Between a robot's wrist pulley and its wafer hand goes a piece that joins them and keeps belt dust inside the arm. It turns with both; the arm's lid beneath stands still. We use 300 a year.

Let the pulley's top face be zero. The pulley's upper hub is 55.9 mm across and its tooth face ends 5 mm below zero. The belt on it is 72.7 mm across its back and needs a stop above it.

The lid's top is 2.5 mm below zero. It has a 74 mm hole, and round that a groove from 76.4 to 81.6 mm in diameter, 1 mm deep. Keep 0.5 mm from the lid everywhere.

The hand's underside is 2.5 mm above zero, with a blind 38 mm pilot bore 2.5 mm deep. Four M4 screws and a 4 mm dowel pass from hand to pulley on a 24 mm radius; the screws stand 90 degrees apart, and the dowel midway between two of them. A cap 28.6 mm across rises to 2 mm in the middle. Hand, blade and wafer load it by about 1 N m of tilt.

The disc is turned from 6061-T6. The labyrinth's groove and the holes are cut on the mill, and it is black anodised.

A recess 56 mm across centres it on the pulley, and a 2.5 mm web is clamped between pulley and hand. On top, a spigot 37.96 mm across and 2 mm high centres the hand. The 32 mm hole clears the bearing cap.

Below, a boss 73 mm across reaches through the lid and ends 0.2 mm above the tooth face. It covers the belt's 72.7 mm back and so serves as the pulley's upper flange.

A rib from 77.4 to 80.6 mm hangs in the lid's groove, with 0.5 mm on both sides and below. Dust has to turn several corners to get out, and nothing rubs. The outer disc is 84 mm across and covers the groove.

All five holes are 4.5 mm, since the dowel locates hand to pulley directly.

CAD program (OpenSCAD, mm):

```openscad
// Wrist spacer. Its boss reaches through the lid and is the wrist pulley's upper flange; its spigot centres the hand. z = 0 lies 1.5 below the pulley's top face.

$fn = 192;

Z_UPPER = 444;
Z_HAND = 473;
BELT_FACE = 13;
LINK_R = 42;
LID_T = 2;
UPPER_H = 26;
UPPER_FLOOR = 8;
BELT_Z = 4.5;  // lower edge of the teeth above a link's floor
WRIST_SCREW_R = 24;
WRIST_TOP = 1.5;
WRIST_BOSS = 56;
MAZE_GAP = 0.5;
WRIST_HOLE = 74;
WRIST_RIB = [77.4, 80.6];
LID_GROOVE = 1;
SPACER_T = 4;
HAND_PILOT = 38;
HAND_DOWEL = [[WRIST_SCREW_R, 0]];
M4_CLEAR = 4.5;
PLAY = 0.04;
CLAMP_GAP = 0.2;  // between the boss and the pulley's tooth face, so that the web seats on the hub
LEAD = 0.4;  // lead-in chamfer
eps = 0.01;

function polar(r, angle) = [r * cos(angle), r * sin(angle)];

function circle_of(r, count, first = 0) =
    [for (k = [0 : count - 1]) polar(r, first + k * 360 / count)];

WRIST_POINTS = circle_of(WRIST_SCREW_R, 4, 45);
SPACER_BOSS = [WRIST_HOLE - 2 * MAZE_GAP, Z_UPPER + UPPER_FLOOR + BELT_Z + BELT_FACE + CLAMP_GAP - Z_HAND];  // diameter and lower face
Z_RIB = Z_UPPER + UPPER_H + LID_T - LID_GROOVE + MAZE_GAP - Z_HAND;

function toward(a, b, distance) = a + (b - a) * distance / norm(b - a);

// A body of revolution from its section (diameter, z); a corner's third number is its chamfer.
module turned(corners) {
    n = len(corners);
    points = [for (c = corners) [c[0] / 2, c[1]]];
    rotate_extrude()
        polygon([
            for (k = [0 : n - 1])
                each len(corners[k]) > 2
                    ? [for (j = [k + n - 1, k + 1]) toward(points[k], points[j % n], corners[k][2])]
                    : [points[k]]
        ]);
}

// Holes through the web between z = bottom and z = top.
module drill(places, d, bottom, top) {
    for (p = places)
        translate([p[0], p[1], bottom - eps])
            cylinder(d = d, h = top - bottom + 2 * eps);
}

boss = SPACER_BOSS[0];
low = SPACER_BOSS[1];
inner = WRIST_RIB[0];
outer = WRIST_RIB[1];

difference() {
    turned([
        [WRIST_BOSS, low, LEAD],
        [boss, low, LEAD],
        [boss, Z_RIB + LID_GROOVE],
        [inner, Z_RIB + LID_GROOVE],
        [inner, Z_RIB],
        [outer, Z_RIB],
        [outer, 0],
        [2 * LINK_R, 0, LEAD],
        [2 * LINK_R, SPACER_T, LEAD],
        [HAND_PILOT - PLAY, SPACER_T],
        [HAND_PILOT - PLAY, SPACER_T + 2, LEAD],
        [32, SPACER_T + 2, LEAD],
        [32, WRIST_TOP],
        [WRIST_BOSS, WRIST_TOP]
    ]);
    drill(concat(WRIST_POINTS, HAND_DOWEL), M4_CLEAR, WRIST_TOP, SPACER_T);
}
```
